- Holds the foot of a fixed, hardened steel pin on which two small gears turn.
- Datum: the pin's axis, at the floor of a well in an aluminium deck.
- Deck: 5.0 mm hole, 3.5 mm deep, with a 0.3 mm countersink.
- Pin: 2.49 mm across, pressed in from above to the hole's full depth; it must not turn or lift.
- The lower gear's hub, 7 mm across, runs on the upper face at up to 2,630 rpm. That face stands 0.1 mm above the floor.
- At stall the pin pushes sideways with about 210 N.
- Lithium grease.
- 50,000 a year.

It has two jobs: to grip the pin, and to be the thrust face for a steel gear. Phosphor bronze does both in grease, where the aluminium floor would gall. It is a plain turned ring.

The length is 3.6 mm, which fills the hole and puts the running face 0.1 mm above the floor, so the hub never rubs on aluminium. The bore is 2.48 mm, 0.01 tight on the pin. The outside is knurled to 5.04 mm for a 0.04 mm press, which stops it turning in the deck. Against 210 N the pin has a projected area of about 2.49 x 3.4 mm, or 25 MPa on average.

One outer edge has a 0.3 mm chamfer and goes in first. The bore has 0.1 mm chamfers at both mouths, so the pin starts straight.

The part in CadQuery (millimetres):

```python
"""Pin seat, drawn upside down: z = 0 is the running face, 0.1 above the well's floor, and z runs down into the hole. The knurl is drawn as a plain cylinder over its crests."""

import cadquery as cq

lead_in = 0.3
bore_chamfer = 0.1
bush_press = 0.04
seat_d = 5
seat_l = 3.6
seat_bore = 2.48

d = seat_d + bush_press

result = (
    cq.Workplane("XY")
    .circle(d / 2)
    .circle(seat_bore / 2)
    .extrude(seat_l)
    .faces(">Z")
    .edges(cq.selectors.RadiusNthSelector(-1))
    .chamfer(lead_in)
    # a chamfer at each mouth of the bore
    .edges(cq.selectors.RadiusNthSelector(0))
    .chamfer(bore_chamfer)
)
```
